A drone's upright legs are tied together by level rails that also carry its liquid tank. Each crossing needs a connector, 2,400 a year.

Datum: leg axis on z, rail axis along x at z = 0.
- Leg: 18 mm tube, passing through. It has a 4.1 mm rivet hole at z = 7.5, facing 135° from x in half the positions and 225° in the rest.
- Rail: 18 mm tube, starting at x = 12, with a 3.4 mm cross hole along y at x = 25.
- A rubber sleeve on the rail starts at x = 36.
- The crossing rail's connector is centred 26 mm away along the leg and may touch.
- Hard landing: 450 N pull along the rail, 330 N down the leg.
- It must grip the leg without play, never creep down it, and fit every corner.
- Pesticide, sun, wet grass.

At 2,400 a year a mould pays, and glass-filled nylon joins the tubes without machining eight metal blocks per aircraft.

A 24 mm collar, 26 mm high, surrounds the leg. A 1.5 mm slit and two ears let an M3 screw pull it tight. The leg's seat is sized to 18.1 mm after moulding, because draft would leave the grip to one narrow band at mid-height. A clamp alone could creep under 330 N, so a rivet locks it. Both rivet holes are drilled in every piece, so one moulding fits every corner.

The rail enters a 23 mm branch for 22 mm and stops on the collar's wall. The branch ends at x = 34, short of the rubber sleeve. An M3 cross bolt takes the pull on two walls of 2.3 mm: 450 / (3 × 4.6) = 33 MPa.

The mould parts at z = 0, and one slide forms the rail's socket with about half a degree of draft.

CAD program (build123d, mm):

```python
"""Rail tee."""

from math import cos, radians, sin
from build123d import *

CUT = Mode.SUBTRACT
CLEAR = {2.5: 2.9, 3: 3.4, 4: 4.5, 5: 5.5}
SIDES = (1, -1)
SLIT = 1.5
RIVET_HOLE = 4.1
TEE_D, TEE_H, TEE_BRANCH_D, TEE_REACH, TEE_FLOOR, TEE_BORE = 24, 26, 23, 34, 12, 18.1
TEE_SCREW_X, TEE_EAR_HALF, RAIL_SCREW_X = -15.5, 4.5, 25
TEE_RIVET_Z = 7.5
TEE_RIVET_ANGLES = (225, 135)


def polar(r, angle):
    return r * cos(radians(angle)), r * sin(radians(angle))


def outline(points, plane=Plane.XY):
    """A face through (u, v) corners; a third number rounds that corner."""
    face = Face(Wire.make_polygon([p[:2] for p in points]))
    for u, v, radius in (p for p in points if len(p) == 3):
        face = face.fillet_2d(radius, [face.vertices().sort_by_distance((u, v, 0))[0]])
    return plane * (face if face.normal_at().Z > 0 else -face)


def turned(points, mode=Mode.ADD):
    """Revolves a (radius, z) profile about z."""
    revolve(outline(points, Plane.XZ), Axis.Z, mode=mode)


def bar(d, start, end, mode=Mode.ADD):
    way = Vector(end) - Vector(start)
    add(Solid.make_cylinder(d / 2, way.length, Plane(start, z_dir=way)), mode=mode)


def hole(d, start, end):
    bar(d, start, end, CUT)


def holes(d, places, z0, z1):
    add([Solid.make_cylinder(d / 2, abs(z1 - z0), Plane((x, y, min(z0, z1)))) for x, y in places], mode=CUT)


def both(half):
    return -half, half


def tee_core(end):
    """The rail's socket, with half a degree of draft; its floor follows the leg's collar."""
    with BuildPart() as p:
        add(Solid.make_cone(TEE_BORE / 2 - 0.01 * TEE_FLOOR, TEE_BORE / 2 + 0.01 * (end - TEE_FLOOR), end, Plane.YZ))
        holes(2 * TEE_FLOOR, [(0, 0)], *both(TEE_H))
    return p.part


def tee_blank():
    """The tee as moulded, parted at z = 0."""
    r, h, bore, core = TEE_D / 2, TEE_H / 2, TEE_BORE / 2, tee_core(TEE_REACH)
    with BuildPart() as p:
        turned([(0, -h), (r - 0.3, -h), (r, 0), (r - 0.3, h), (0, h)])
        bar(TEE_BRANCH_D, (0, 0, 0), (TEE_REACH, 0, 0))
        for s in SIDES:
            with BuildSketch(), Locations((TEE_SCREW_X + 1.5, 0)):
                Rectangle(12, 2 * TEE_EAR_HALF)
            extrude(amount=s * 5, taper=0.6)
        turned([(0, -h), (bore - 0.1, -h), (bore - 0.25, 0), (bore - 0.1, h), (0, h)], CUT)
        add(core, mode=CUT)
        slit = [(SLIT / 2 + 0.25, -h), (SLIT / 2, 0), (SLIT / 2 + 0.25, h)]
        extrude(outline(slit + [(-y, z) for y, z in slit[::-1]], Plane.YZ), -TEE_D, mode=CUT)
    return p.part


blank = tee_blank()
with BuildPart() as p:
    add(blank)
    holes(TEE_BORE, [(0, 0)], *both(TEE_H))
    for x in (TEE_SCREW_X, RAIL_SCREW_X):
        hole(CLEAR[3], (x, -TEE_D, 0), (x, TEE_D, 0))
    for a in TEE_RIVET_ANGLES:
        hole(RIVET_HOLE, (0, 0, TEE_RIVET_Z), (*polar(TEE_D, a), TEE_RIVET_Z))

result = p.part
```
